- Stiffens the wide part of a guitar's top behind the bridge, where the strings tend to lift it.
- Datum: tail end and middle line of the body. The bar crosses the middle line 98 mm from the tail, at 18 degrees to square across.
- One end stops beside a main brace, 120 mm to the treble side of the middle. From there it has 300 mm of room before the lining on the bass side.
- Glued to the top's underside, which along this line curves to a radius of about 10 m, falling away at both ends.
- The top is 3 mm plywood and must stay free to vibrate; the main braces carry most of the load.
- Closed body, 35 to 65% humidity.
- 20,000 a year.

The bar should add stiffness without deadening the top, so I use spruce, 8 mm wide, with its height varied along the length. It is sawn, then routed from the side, which gives the 10 m glue face and the upper profile as arcs and straight lines.

It is 280 mm long and ends about 20 mm short of the lining, so the top's edge there stays flexible. Two crests about 12 mm high stand either side of the centre. Between them the bar dips to about 8 mm, where the top should move most.

Each end runs down to a low tip, 2.3 mm high. A bar that stopped at full height would end in a hard step, and the glue would start to peel there.

The part in CadQuery (millimetres):

```python
"""Long tone bar.

The origin is the middle of its glue face, 94 mm from the body's tail end and 13 mm to the bass side of the middle line.
X runs along the bar, toward the bass side and the tail; Z points from the top into the body, so the bar is drawn upside down.
"""

from math import cos, radians
import cadquery as cq

TOP_R = 9000  # arched across its width only
BRACE_W = 8
BRACE_END = 2.3
SCALLOP_R = 80
TIP_RUN, RISE_RUN = 26, 50  # a brace's low tip, and its rise to full height
TONE_H, TONE_DIP_H, TONE_ANGLE, TONE_BARS = 13, 8, 18, [(165, 280), (222, 225)]  # for this bar and a shorter one, not made here: place along the main brace, from where the main braces cross, and length


def bow(angle):
    """A brace at this angle across the top follows its arch by bow * x**2."""
    return cos(radians(angle)) ** 2 / (2 * TOP_R)


def brace(width, rows, curve=0):
    """A brace along X with its glue face on Z = curve * x**2; rows (x, z) are joined by the scallops' radius."""
    start, middle, end = [(x, curve * x * x) for x in (rows[0][0], 0, rows[-1][0])]
    profile = cq.Workplane("XZ").polyline([start, *rows, end])
    profile = profile.threePointArc(middle, start) if curve else profile
    return (
        profile.close()
        .extrude(width / 2, both=True)
        .edges("|Y and (not <X) and (not >X)")
        .fillet(SCALLOP_R)
    )


def tipped(start, end, height, curve, middle=()):
    """Rows of a brace that runs out to a low tip at each end."""
    tips = [(x, BRACE_END + curve * x * x) for x in (start, start + TIP_RUN, end - TIP_RUN, end)]
    return [*tips[:2], (start + TIP_RUN + RISE_RUN, height), *middle, (end - TIP_RUN - RISE_RUN, height), *tips[2:]]


k = 0

half, curve = TONE_BARS[k][1] / 2, bow(TONE_ANGLE)

result = brace(BRACE_W, tipped(-half, half, TONE_H, curve, [(0, TONE_DIP_H)]), curve)
```
